A drone's rotor spins on two ball bearings that sit on a fixed journal. This part clamps their inner rings and holds the preload.

Datum is the outer face of the last bearing, 25 x 37 x 7 mm. Its inner ring is 28.8 mm across at that face, and the seal beside it lies 0.3 mm below the face. The outer ring, which spins with the hub, is flush with the datum from 33.2 mm across outward. The journal carries an M25 x 0.75 thread, which begins 0.3 mm beyond the datum, and ends 3.5 mm beyond it. Around it, the spinning hub has a 37 mm bore that reaches 1.5 mm beyond the datum, and nothing may touch it. On the upper rotor, thrust adds about 100 N to the preload, directed off the journal. The part must be tightened with the hub in place, and it is set with thread locker. We need 400 a year.

At 3.5 mm thick the nut ends flush with the journal and grips about four turns of the 0.75 mm thread, ample for the preload and 100 N.

The outside is 32 mm. That covers the whole inner ring and leaves 0.6 mm all round to the spinning outer ring and 2.5 mm to the spinning bore. The rim reaches over the seal but clears it by the 0.3 mm that the seal is sunk.

A hexagon would waste that gap, so four notches, 4 mm wide and 1.5 mm deep, take a four-lug socket from above, at most 36 mm across and with lugs 3 mm long, so that it clears the bore and the bearing. They leave 2 mm of wall over the thread.

7075 is light and strong enough for the fine thread. The nut is turned and tapped, notched while still on its bar stub, then parted off and faced.

The part in FreeCAD (millimetres):

```python
"""Bearing nut."""

import FreeCAD as App
import Part
from FreeCAD import Vector

MOTOR_BEARING = (25, 37, 7)  # 6805
CARRIER_END = 5.5
BEARING_Z = (-15.5, -5)
RING_NUT_D = 32
RING_NUT_NOTCH = (4, 1.5)


def washer(bore, outer, thickness):
    part = Part.makeCylinder(outer / 2, thickness)
    return part.cut(Part.makeCylinder(bore / 2, thickness))


NUT_Z = BEARING_Z[1] + MOTOR_BEARING[2]
thickness = CARRIER_END - NUT_Z

wide, deep = RING_NUT_NOTCH
part = washer(MOTOR_BEARING[0], RING_NUT_D, thickness)
rims = [
    e for e in part.Edges
    if isinstance(e.Curve, Part.Circle) and abs(e.Curve.Radius - RING_NUT_D / 2) < 1e-6
]
part = part.makeChamfer(0.3, rims)

notch = Part.makeBox(2 * deep, wide, thickness, Vector(RING_NUT_D / 2 - deep, -wide / 2, 0))
notch = notch.makeFillet(0.85, [e for e in notch.Edges if e.BoundBox.ZLength > thickness / 2])
notches = [notch.rotated(Vector(0, 0, 0), Vector(0, 0, 1), 90 * i) for i in range(4)]

result = part.cut(notches)
Part.show(result)
```
